A plain bearing for the outer end of a brush roller in a pool robot. Distances are from the outer face of the side plate that holds it.

- Seat: a hole through the plate's boss, 13.5 mm long, 21.7 mm across at the outer face and 22.0 mm at the inner end. The boss is 28 mm across there.
- Journal: moulded ABS, 16.95 mm at the pulley end, 17.3 mm at the roller's shoulder.
- The shoulder lies 16.1 mm inward, the pulley's face 1.5 mm outward. The bearing also takes the roller's side thrust.
- Load: up to 630 N horizontally when the drive stalls, and 80 N of weight on top of the journal. Speed 50 rpm.
- Runs in pool water with grit, without grease.
- It goes in from the inner side, by hand.
- 80,000 a year.

Acetal runs wet against ABS without grease and springs well enough to clip in, so no screw or glue is needed. At stall the pressure is 630 / (17 × 16) = 2.3 MPa.

The outside tapers with the seat, about 0.04 mm smaller in diameter. The bore follows the journal's draft with about 0.27 mm of clearance. A 2 mm flange, 27 mm across, takes the thrust and leaves 0.6 mm of end play.

A barb, 22.5 mm across, snaps out behind the plate's outer face. To pass the 21.7 mm hole it must shrink by about 0.76 mm in diameter, which is 2.4 mm round the edge. A slit of 2.6 mm along the whole length gives that. The bush is fitted with its slit facing down, away from both the weight and the horizontal pull. No key holds it there, only friction: the seat's acts at a radius of 10.9 mm, the journal's at 8.6 mm, so the bush should stay put. If grit does turn it until the slit faces the pull, the pressure at stall rises to 630 / ((17 - 2.6) × 16) = 2.7 MPa, which acetal still bears.

The part in OpenSCAD (millimetres):

```openscad
// Bush. A clip bearing for a roller's journal; its slit closes while the barb passes the side plate.
//
// z runs outward from the robot's middle, so the plate's outer face lies at z = 172.5; y points up.

$fn = 96;

FINE = 0.6;  // bosses, ribs and bores, degrees
JOURNAL_D = 17;
BUSH_X = 159;
BUSH_D = 22;
BUSH_FLANGE = 2;
BUSH_BARB = 0.4;
BUSH_SLIT = 2.6;
SEAT_X = 172.5;  // outer face of the side plate
SEAT_D = 28;  // boss round each bush
eps = 0.01;

// What a drafted wall gives way over a depth.
function lean(depth) = depth * tan(FINE);

start = BUSH_X - BUSH_FLANGE;
end = SEAT_X + 1;
give = lean(SEAT_X - BUSH_X);
bore = JOURNAL_D / 2 + 0.12;
r = BUSH_D / 2 - 0.17;

barb = [
    [r, SEAT_X + 0.15],
    [r + BUSH_BARB, SEAT_X + 0.15],
    [r + BUSH_BARB, SEAT_X + 0.4],
    [r - 0.2, end]
];

// The slit widens towards the flange.
module bush_slit() {
    low = BUSH_SLIT / 2 + lean(end - start + eps);
    high = BUSH_SLIT / 2 - lean(eps);
    translate([0, -JOURNAL_D / 2 + 1, 0])
        rotate([90, 0, 0])
            linear_extrude(height = (SEAT_D - JOURNAL_D) / 2 + 2)
                polygon([
                    [-low, start - eps],
                    [low, start - eps],
                    [high, end + eps],
                    [-high, end + eps]
                ]);
}

module bush() {
    difference() {
        rotate_extrude()
            polygon(concat(
                [
                    [bore + 0.6, start],
                    [SEAT_D / 2 - 0.5, start],
                    [SEAT_D / 2 - 0.5, BUSH_X],
                    [r + give, BUSH_X]
                ],
                barb,
                [
                    [bore, end],
                    [bore + give + 0.02, start + 0.5]
                ]
            ));
        bush_slit();
    }
}

bush();
```
